This plate joins four rollers to the superstructure of a small carriage that runs along a rail 24 mm wide, with the rollers between the 45° flanks of a groove in each of its sides. Use the plate's centre, above the rail's centreline, as datum, with x along the rail.

- The rollers turn on upright M4 screws at x ±12, y ±16 mm. Spacers 6 mm across press on the underside and screw heads 7 mm across flats on top.
- The pair at y -16 must be adjustable by 0.25 mm toward and away from the rail, to take up play.
- The superstructure stands on spacers 7 mm across at x ±8, y ±8 mm, with M4 screws through them and nuts underneath.

At a stall, 7 N acts along x, at y +34 mm and 51.5 mm above the rollers' middle, which lies 9 mm below the plate's underside. The rollers then pull up at one end and push down at the other, and all four press sideways on the rail, one at each end harder than the other. It is indoor use, and 2,000 plates are needed each year.

Eight holes in a flat piece need no more than laser-cut sheet, and 5052 anodises well. The outline is 32 x 40 mm with 2 mm corners, which puts every roller screw 4 mm from two edges and gives its head a full seat.

The stall load makes 7 x 51.5 / 24 = 15 N at each end of the wheelbase. It bends the plate over the 4 mm between the roller screws and the superstructure's screws. Across the holes, 32 mm of metal remains, so 2 mm sheet sees 15 x 4 / (32 x 2² / 6) = 3 MPa.

The same load turns the carriage about the vertical, which puts 7 x 34 / 24 = 10 N sideways on one roller at each end, 10 mm below the middle of the sheet. The groove's 45° flanks add as much as the roller carries up or down, 15 / 2 = 7.5 N, which makes 17.5 N. If only the nearer half of the plate's width carries that, 12 mm of metal across the inner holes, it sees 17.5 x 10 / (12 x 2² / 6) = 22 MPa. 5052-H32 yields at about 190 MPa, so stress is no concern.

The holes at y +16 are round, 4.1 mm, and fix the carriage's line. Those at y -16 are slots with 0.5 mm between their end centres, across the rail, which gives the 0.25 mm each way. The four inner holes are also 4.1 mm. Tumbling takes the laser's edge off before the clear anodising.

CAD program (build123d, mm):

```python
"""Carriage plate."""

from build123d import *

GRID = 8
HOLE = 4.1
SHEET = 2
ROLLER_X, ROLLER_Y = 12, 16
ROLLER_SET = 0.25  # the front rollers can be set this far each way
PLATE_W, PLATE_L, PLATE_R = 32, 40, 2


def plate_outline():
    with BuildSketch() as outline:
        RectangleRounded(PLATE_W, PLATE_L, PLATE_R)
        with Locations((0, ROLLER_Y)), GridLocations(2 * ROLLER_X, 0, 2, 1):
            Circle(HOLE / 2, mode=Mode.SUBTRACT)
        # the front rollers are pushed home in the groove before their nuts are tightened
        with Locations((0, -ROLLER_Y)), GridLocations(2 * ROLLER_X, 0, 2, 1):
            SlotCenterToCenter(2 * ROLLER_SET, HOLE, rotation=90, mode=Mode.SUBTRACT)
        with GridLocations(2 * GRID, 2 * GRID, 2, 2):
            Circle(HOLE / 2, mode=Mode.SUBTRACT)
    return outline.sketch


with BuildPart() as plate:
    extrude(plate_outline(), SHEET)

result = plate.part
```
